For rinsing, a pipette's lower part comes out of its socket when the user pushes a ring up its barrel. The ring has to press two spring latches inward. Heights are from the barrel's flange, on which the ring rests.

- Barrel 11 mm across; flange 12.8 mm.
- Latch arms: two, opposite, rooted at 0.5 mm. Each has a ramp from 5.5 mm radius at 9.9 mm to 6.25 mm radius at 10.8 mm, then a ledge out to 6.75 mm radius.
- Their hooks, at 17 mm, hold by 0.7 mm.
- Socket's mouth: at 14 mm, 11.9 mm inside and 15.2 mm outside.
- Push: 3 mm, by fingertips, without tools. The ring must return by itself and stay on the barrel.
- In use a sleeve covers it, 18.3 mm inside.
- Rinsed, greased, steamed at 121 °C.
- 20,000 wanted each year.

The hooks let go once they have moved in 0.7 mm. A step in the ring's bore, 5.6 mm in radius, rides up the ramps and presses them in by 6.25 - 5.6 = 0.65 mm. The hooks sit further up the arms, so they move at least 0.65 x 16.5 / 10.3 = 1.0 mm.

The step lies 7.8 mm up. After 3 mm it meets the ledges on the arms, which also keep the ring on the barrel. The top rim, at 11 mm, reaches the socket's mouth at the same moment. When the fingers let go, the arms spring out and their ramps push the ring back 0.8 mm, until the step is clear of them at 10.0 mm. The other 2.2 mm it drops by its own weight, with the pipette upright. If grease holds it up there, the latches are free all the same.

Above the step the bore opens to 13.7 mm to pass the 13.5 mm ledges. Below it the ring slides with 0.1 mm or slightly more a side. The 16.2 mm foot overhangs the flange by 1.7 mm, which gives the fingertips an edge to push.

It is moulded in PP, which stands steam and grease.

The part in FreeCAD (millimetres):

```python
"""Release ring."""

import FreeCAD as App
import Part
from FreeCAD import Vector

UNLATCH = 3
Z_RING = 87
Z_RAMP = 97.8
Z_MOUTH = 101
SOCKET_D = 11.1
SOCKET_PLAY = 0.1
BARREL_R = (SOCKET_D - SOCKET_PLAY) / 2
HOOK_R = 6.25


def profile(*points):
    """A half section (radius, height) to revolve."""
    corners = [Vector(x, 0, z) for x, z in points]
    return Part.Face(Part.makePolygon(corners + corners[:1]))


step, h, r = Z_RAMP - UNLATCH - Z_RING, Z_MOUTH - UNLATCH - Z_RING, BARREL_R + 0.1
section = profile((r + 0.1, 0), (8.1, 0), (8.08, 1.5), (7.87, 1.7), (7.75, h), (HOOK_R + 0.65, h), (HOOK_R + 0.6, step), (r, step))
ring = section.revolve(Vector(0, 0, 0), Vector(0, 0, 1), 360)

result = ring
Part.show(result)
```
